- Rocker in the base of a 57 kg indoor robot. It joins one drive wheel to the castor ahead of it, so that both stay on the floor over a 5 mm sill.
- Datum: x = 0 at the wheel's axle, forward negative; z = 0 at the floor.
- Axle: 16 mm round with two level flats 14 mm apart, centre at z = 85. It must not turn under 12 N m.
- Pivot: x = -85, z = 96, between two lugs 27.2 mm apart. Plain bushes, 12 mm outside, with 1 mm flanges.
- Castor: M6 bolts at x = -209 and -161, seat at z = 74.8.
- Chassis plate below, top at z = 74.8, open within 34 mm of the axle and ahead of x = -145. A lug's foot and its screw heads reach z = 80.6 from x = -107 to -63.
- Swing: at least 1.3° nose up and 2.2° nose down.
- Worst tyre load 300 N, with a guest leaning on the robot.
- 200 a year.

The arm has to link three heights in one plane and clear a lug's foot in the middle, so I mill it from 25 mm thick 6061-T6 bar in two set-ups. With the two bush flanges, 25 mm leaves 0.2 mm between the lugs.

The underside arches to z = 84 over the foot. Beside the arch it lies 3.4 mm above the chassis, which lets it swing 1.5° nose up and 3.2° nose down before the plate stops it.

The bending moment peaks at the pivot, where 6 mm remains above and below the bush hole. There 300 N × 85 mm plus 12 N m makes 37.5 N m, or 18 MPa on 2,100 mm³.

The axle goes up into a 16.1 mm slot, open downward, whose flat roof stops it turning. The slot is 13.85 mm deep, so the axle stands 0.15 mm proud and a cap underneath can squeeze it. M6 threads beside the slot take that cap; two more in the nose take the castor.

The part in CadQuery (millimetres):

```python
"""Swing arm. The front castor's pad lies under its nose, the wheel's axle in its tail; between them it arches over the pivot lug's foot."""

import math
import cadquery as cq

WHEEL_D = 170
T48 = 4.76
CHASSIS_Z = 70
CHASSIS_X = 5
FLOOR = CHASSIS_Z + T48
CASTOR_HOLES = 48
CASTOR_X = 190
FRONT_CASTOR = CHASSIS_X - CASTOR_X
CASTOR_PAD = 64
ARM_W = 25
ARM_TOP = 108
ARM_NOSE_TOP = 92
ARM_TAIL = 45
PIVOT_X = -85
PIVOT_Z = 96
BUSH_D = 12
AXLE_D = 16
AXLE_FLATS = 14
CAP_HOLES = 36
AXLE_CRUSH = 0.15  # the axle stands so far proud of its seat, so that the cap squeezes it
LUG_L = 44

AXLE_Z = WHEEL_D / 2
CAP_SEAT = AXLE_Z - AXLE_FLATS / 2 + AXLE_CRUSH
ARM_NOSE, ARM_HEEL, ARM_WAIST = FRONT_CASTOR - CASTOR_PAD / 2, FRONT_CASTOR + CASTOR_PAD / 2, PIVOT_Z - 12
ARM_TAPS = [(x, 0) for middle, apart in ((0, CAP_HOLES), (FRONT_CASTOR, CASTOR_HOLES)) for x in (middle - apart / 2, middle + apart / 2)]

arch, ramp = LUG_L / 2 + 4, 12
blends = [(ARM_HEEL + 4, CAP_SEAT), (PIVOT_X - arch, ARM_WAIST), (PIVOT_X + arch, ARM_WAIST)]
side = [
    (ARM_NOSE, FLOOR), (ARM_HEEL, FLOOR), blends[0], (PIVOT_X - arch - ramp, CAP_SEAT), *blends[1:], (PIVOT_X + arch + ramp, CAP_SEAT), (ARM_TAIL, CAP_SEAT),
    (ARM_TAIL, ARM_NOSE_TOP), (CAP_HOLES / 2 + 10, ARM_TOP), (PIVOT_X - arch, ARM_TOP), (ARM_HEEL, ARM_NOSE_TOP), (ARM_NOSE, ARM_NOSE_TOP),
]
rounded = [*blends, (ARM_HEEL, ARM_NOSE_TOP)]

axle_slot = (
    cq.Workplane("XY")
    .box(AXLE_D + 0.1, 2 * ARM_W, 40)
    .edges("|Y")
    .fillet(3.5)
    .translate((0, 0, AXLE_Z + AXLE_FLATS / 2 - 20))
)
taps = cq.Workplane("XY").pushPoints(ARM_TAPS).circle(6 / 2).extrude(ARM_TOP + 1)

arm = (
    cq.Workplane("XZ")
    .polyline(side)
    .close()
    .moveTo(PIVOT_X, PIVOT_Z)
    .circle(BUSH_D / 2)
    .extrude(ARM_W / 2, both=True)
    .edges("|Y")
    .filter(lambda e: any(math.dist((e.Center().x, e.Center().z), at) < 0.01 for at in rounded))
    .fillet(7)
    .cut(axle_slot)
    .cut(taps)
)

result = arm
```
